The rear of a hanging simulator cockpit rests on one upright spindle. This cross member takes that spindle and passes the load to the frame.

It fits between two arms of 40 × 40 mm steel tube, 444 mm apart inside, level with them. At its middle, a bearing sleeve of 34.9 mm diameter passes vertically right through. A flange below and a plate above, each 56 mm along the member and 44 mm across it, clamp the member with four M5 screws at ±22 mm along and ±14 mm across. The distance between flange and plate must be 40 mm.

Two legs push on the spindle with up to 2,700 N each. They lean 33.6° from upright when parked and 21.9° at full stroke, so up to 5.0 kN acts upward. The frame is welded. We build 30 a year.

The hole is the problem. In 40 mm square tube a 35 mm hole would leave 2.5 mm on each side, at the very place where bending is greatest. So I keep the 40 mm height, which the flange and plate need, and go to 70 mm of width with 5 mm walls.

Taken as freely supported, the member sees 5.0 kN × 444/4 = 555 N m. At the hole its modulus is about 5,800 mm³, which gives 96 MPa. S355 leaves room for the repeated loading and for the welds at the ends.

The tube is sawn square to 444 mm. The 35 mm hole and the four 5.5 mm screw holes go through both walls and are drilled in one jig, so the sleeve stands upright. The 70 mm faces have 56 mm of flat between their rounded corners, enough for the 44 mm wide flange.

CAD program (build123d, mm):

```python
"""Tail tie."""

import math
from functools import cache
from build123d import *

FORE, AFT, LEFT, RIGHT, UP, DOWN = (Vector(v) for v in ((-1, 0, 0), (1, 0, 0), (0, -1, 0), (0, 1, 0), (0, 0, 1), (0, 0, -1)))
CLEAR = {3: 3.4, 4: 4.5, 5: 5.5, 6: 6.6, 8: 9, 10: 11, 12: 13.5}
TUBE_CORNER = 2  # inside radius of hollow sections
SPINDLE_D = 20
TAIL_SPINDLE_D = 25
PLATE_SCREWS = {SPINDLE_D: (20, 12), TAIL_SPINDLE_D: (22, 14)}
SPINDLE_HOLE = {SPINDLE_D: 30, TAIL_SPINDLE_D: 35}
TUBE = 40
RAIL_Y = 242
TAIL_TIE = (70, TUBE, 5)  # it bears the whole tail beside the spindle's hole: 96 MPa at the legs' 2700 N, fully extended
BETWEEN = 2 * RAIL_Y - TUBE


def tan(degrees):
    return math.tan(math.radians(degrees))


def grid(xs, ys):
    return [(x, y) for x in xs for y in ys]


def corners(x, y):
    return grid((-x, x), (-y, y))


def facing(at, way, x=None):
    """A place whose z points that way."""
    return Location(Plane(origin=Vector(at), z_dir=Vector(way), x_dir=x and Vector(x)))


def peg(d, length, way, *spots, mode=Mode.ADD):
    with Locations(*(facing(p, way) for p in spots)):
        Cylinder(d / 2, length, align=(Align.CENTER, Align.CENTER, Align.MIN), mode=mode)


def drill(d, depth, way, *spots):
    peg(d, depth, way, *spots, mode=Mode.SUBTRACT)


def tube(w, h, t, length, start=0, end=0):
    """A hollow section along x, w wide and h high, with its ends mitred by start and end."""
    with BuildSketch(Plane.YZ.offset(-w)) as section:
        RectangleRounded(w, h, t + TUBE_CORNER)
        RectangleRounded(w - 2 * t, h - 2 * t, TUBE_CORNER, mode=Mode.SUBTRACT)
    extrude(section.sketch, amount=length + 2 * w)
    split(bisect_by=Plane((0, 0, 0), z_dir=(1, -tan(start), 0)))
    split(bisect_by=Plane((length, 0, 0), z_dir=(-1, tan(end), 0)))


def spindle_holes(d, x):
    drill(SPINDLE_HOLE[d], TUBE, UP, (x, 0, -TUBE / 2))
    drill(CLEAR[5], TUBE, UP, *((x + dx, dy, -TUBE / 2) for dx, dy in corners(*PLATE_SCREWS[d])))


@cache
def make_tail_tie():
    with BuildPart() as part:
        tube(*TAIL_TIE, BETWEEN)
        spindle_holes(TAIL_SPINDLE_D, BETWEEN / 2)
    return part.part


result = make_tail_tie()
```
